Behind the door of our tube decapper a pneumatic head carries caps forward and drops them. We want a fixed screen in front of it, through which the operator still sees the cap and can pick out a stuck one by hand once the door has cut the air.

Heights are from the deck, sideways from the head's middle. Two uprights, 20 wide, stand 70 to each side, with M4 threads in their front faces at heights 28 and 338. A bridge lies on them from 365 to 375, flush in front. Valves begin 86 to the right. The raised cap hangs in the middle, between heights 233 and 252; the head covers all but its lowest 6 mm.

The screen takes a hand's push and daily wiping. 100 a year.

Everything it mounts on is flush, so the screen can be a flat plate without a bend: DC01 steel, laser cut and powder coated for the wiping. At 2 mm it takes a hand's push between uprights whose inner faces are only 120 apart.

It is 160 wide, to the uprights' outer edges and 6 mm short of the valves. It runs from 1 mm above the deck to the bridge's top at 375. Four 4.5 mm holes meet the threads, and the plate also ties the two uprights together.

The window is 94 wide and runs from height 178 to 308. The cap hangs near its middle, with 55 mm below it for fingers. Its sides end 13 mm inside the uprights.

The part in CadQuery (millimetres):

```python
"""Guard. x runs from the head's middle, y backward from the plate's front, and z up from the floor: the deck's top, from which the brief's heights count, is at z = 772."""

import cadquery as cq

FRAME = 2
DECK_Z = 772
GUARD_W, GUARD_WINDOW, GUARD_SCREW_Z = 160, (94, (950, 1080)), (800, 1110)
UPRIGHT = 20
BRIDGE_Z = 1147
UPRIGHTS = [s * (GUARD_W - UPRIGHT) / 2 for s in (-1, 1)]
CLEAR = {3: 3.4, 4: 4.5, 5: 5.5, 6: 6.6, 8: 9, 10: 11, 12: 13}


def plate(width, z, radius):
    """A plate with rounded corners, centred on x, from the front to the back of the guard."""
    return (
        cq.Workplane("XZ")
        .center(0, (z[0] + z[1]) / 2)
        .rect(width, z[1] - z[0])
        .extrude(-FRAME)
        .edges("|Y")
        .fillet(radius)
    )


window = plate(GUARD_WINDOW[0], GUARD_WINDOW[1], 2)
holes = (
    cq.Workplane("XZ")
    .pushPoints([(x, z) for x in UPRIGHTS for z in GUARD_SCREW_Z])
    .circle(CLEAR[4] / 2)
    .extrude(-FRAME)
)

result = plate(GUARD_W, (DECK_Z + 1, BRIDGE_Z), 2).cut(window).cut(holes)
```
